Design the side plate that holds a quadcopter's camera; two stand upright, one on each side of it. Measure y forward from the craft's centre and z up from the lower deck's top face.

The decks are 35 mm apart, held by pillars of that height at y = 85, close outside the plates. The lower deck is 4 mm thick, with slots 8 x 2.6 mm, round-ended, centred at y = 68 and 90. The upper deck is 2 mm thick, with one such slot at y = 86. Nothing may stand above it.

The camera weighs 9 g. Its body is 19 mm wide, 19 mm high and 14 mm deep, and has an M2 thread in each side, at mid-height and 3.5 mm behind the body's front. The threads' axis should sit near y = 92, z = 17. Pilots set its tilt by hand, and want some choice of height and of fore-and-aft position. It must not rattle in flight. 2,000 a year.

Rattle is the real problem with so light a camera, so the plate is made to be pinched. It stands 35.08 mm tall between 35 mm pillars, and the nose screws clamp it between the decks. A router's usual ±0.1 mm could lose that 0.08 mm and leave the plate loose, so I hold its height over the shoulders to ±0.03 mm, with a light finishing cut on both in one clamping, and ask the pillars' designer for a length of 35 ±0.03 mm: that leaves a pinch of 0.02 to 0.14 mm. Tabs 6 mm long locate it: two below, 3 mm deep, and one above, 1.7 mm high, which stays under the deck's top face.

I rout it from 2.5 mm aluminium 6061-T6, which leaves 0.05 mm a side in the slots. Each tab has a small relief at its foot, because a round cutter can't leave a sharp corner there and the shoulder must sit flat.

The shape is an upright at the camera with a low sill running back to the rear tab. Three slots, 2.2 mm wide, give three heights 5.5 mm apart, and each gives nearly 4 mm of travel fore and aft. The M2 screws clamp the tilt. In the middle of the lowest slot the camera tilts up only 12° before its lower rear edge, 14.2 mm from the screws' axis, meets the deck; steeper tilts need a higher slot.

The part in OpenSCAD (millimetres):

```openscad
// Camera plate. Drawn flat, in side view: x is the brief's y, forward from the craft's centre; y is its z, up from the lower deck's top face.

$fn = 96;

M2_CLEAR = 2.2;
BAY_H = 35;
TOP_T = 2;
CAMERA_Y = 92;
CAMERA_Z = 17;
CHEEK_T = 2.5;
TAB_L = 6;
CHEEK_PINCH = 0.04;  // at each end: the cheeks are taller than the standoffs, so that the nose screws clamp them between the decks
LOWER_TABS = [68, 90];
UPPER_TAB = 86;

function unit(v) = v / norm(v);

// The points that round the corner at, between its neighbours, to radius r.
function rounded(before, at, after, r) =
    let (
        back = unit(before - at),
        on = unit(after - at),
        half = acos(back * on) / 2,
        inward = unit(back + on),
        centre = at + inward * r / sin(half),
        middle = atan2(-inward[1], -inward[0]),
        sweep = sign(cross(on, back)) * (180 - 2 * half),
        steps = ceil($fn * abs(sweep) / 360)
    )
    r == 0 ? [at] :
    [for (i = [0:steps])
        let (angle = middle + sweep * (i / steps - 0.5))
        centre + r * [cos(angle), sin(angle)]];

// A face with straight sides through corners [x, y, radius].
module outline(corners) {
    n = len(corners);
    xy = [for (c = corners) [c[0], c[1]]];
    polygon([for (k = [0:n - 1])
        each rounded(xy[(k + n - 1) % n], xy[k], xy[(k + 1) % n], corners[k][2])]);
}

// The corners of a tab that stands out from that level by length, with a relief for the cutter on each side.
function tab(at, level, length) =
    let (
        way = sign(length),
        a = at + way * TAB_L / 2,
        b = at - way * TAB_L / 2,
        relief = level - way * 1.6
    )
    [[a + way * 2.3, level, 0], [a + way * 2.3, relief, 1.1], [a, relief, 1.1], [a, level + length, 0.5],
     [b, level + length, 0.5], [b, relief, 1.1], [b - way * 2.3, relief, 1.1], [b - way * 2.3, level, 0]];

module slot(spacing, width) {
    hull()
        for (x = [-spacing / 2, spacing / 2])
            translate([x, 0]) circle(d = width);
}

// the shoulders: hold the 35.08 between them to +-0.03, or the pinch may be lost
foot = -CHEEK_PINCH;
head = BAY_H + CHEEK_PINCH;
corners = [
    [LOWER_TABS[0] - 7.5, foot, 0.5],
    each tab(LOWER_TABS[0], foot, -3),
    each tab(LOWER_TABS[1], foot, -3),
    [97.5, foot, 1],
    [102, CAMERA_Z + 3, 6],
    [94, head, 1],
    each tab(UPPER_TAB, head, TOP_T - 0.3),
    [78.5, head, 0.5],
    [84, 11, 3],
    [LOWER_TABS[0] - 7.5, 8, 4]
];

linear_extrude(CHEEK_T)
    difference() {
        outline(corners);
        for (k = [-1:1])  // three heights for the camera
            translate([CAMERA_Y - k, CAMERA_Z + 5.5 * k])
                rotate(15) slot(4, M2_CLEAR);
    }
```
